Four of these hold a round instrument disc above a camera housing on an underwater robot, so we need 40 a year.

The disc's underside must be 40 mm above the housing's top. The housing has M4 threads there, 9.5 mm deep; the disc is 3 mm thick, has 4.5 mm holes, and is held by screws from above. The posts stand in two rows 20 mm apart, with two posts in a row, 44 mm apart.

The disc reaches 122 mm forward of the front row. A hand may lean on its front edge with 100 N, straight down, which lifts the rear posts and presses on the front ones.

It is wet with fresh or salt water most of the time. Keep the posts slim, as a cable passes between them.

The lower end needs a stud and the upper end a thread, so each post is turned from 8 mm 6061 bar.

The body is 40 mm long between its faces, which sets the disc's height without washers. Below is an M4 stud of 8 mm, which ends short of the housing's 9.5 mm thread, so the shoulder always seats. A relief, 2 mm long and 3 mm in diameter, lets the thread run out before the shoulder. Above is an M4 thread, 9 mm deep.

The hand's load gives 100 × 122 / 20 = 610 N on the rear row, or 305 N a post. The relief is the weakest section, with 7.1 mm²: 43 MPa, well within the alloy's strength. The front posts carry 355 N in compression, on 38 mm² round the upper thread: about 9 MPa.

CAD program (FreeCAD, mm):

```python
"""Spacer post. M4 stud below, M4 thread above."""

import math
import FreeCAD as App
import Part
from FreeCAD import Vector

PITCH = {3: 0.5, 4: 0.7, 5: 0.8, 6: 1, 8: 1.25, 10: 1.5, 12: 1.75}
TAP_DRILL = {3: 2.5, 4: 3.3, 5: 4.2, 6: 5, 8: 6.8, 10: 8.5}
LEAD_IN = 0.5
SPACER_D, SPACER_L, SPACER_STUD, SPACER_TAP = 8, 40, 8, 9  # threads


def drill_depth(m, depth):
    """How deep the drill goes for a blind thread."""
    return depth + 2 * PITCH[m]


def tapped(m, depth):
    """The room of a blind thread and its drilled end, from z = 0 down."""
    r, end = TAP_DRILL[m] / 2, drill_depth(m, depth)
    tip = r * math.tan(math.radians(20))
    thread = Part.makeCylinder(m / 2, depth, Vector(0, 0, -depth))
    drill = Part.makeCylinder(r, end, Vector(0, 0, -end))
    point = Part.makeCone(0, r, tip, Vector(0, 0, -end - tip))
    return thread.multiFuse([drill, point]).removeSplitter()


SPACER_RELIEF, SPACER_RELIEF_D = 2, 3

r, relief = SPACER_D / 2, SPACER_RELIEF_D / 2
body = Part.makeCylinder(r, SPACER_L)
neck = Part.makeCylinder(relief, SPACER_RELIEF, Vector(0, 0, -SPACER_RELIEF))
stud = Part.makeCylinder(2, SPACER_STUD - LEAD_IN - SPACER_RELIEF, Vector(0, 0, LEAD_IN - SPACER_STUD))
lead_in = Part.makeCone(2 - LEAD_IN, 2, LEAD_IN, Vector(0, 0, -SPACER_STUD))
post = body.multiFuse([neck, stud, lead_in]).removeSplitter()
post = post.cut(tapped(4, SPACER_TAP).translated(Vector(0, 0, SPACER_L)))

result = post
Part.show(result)
```
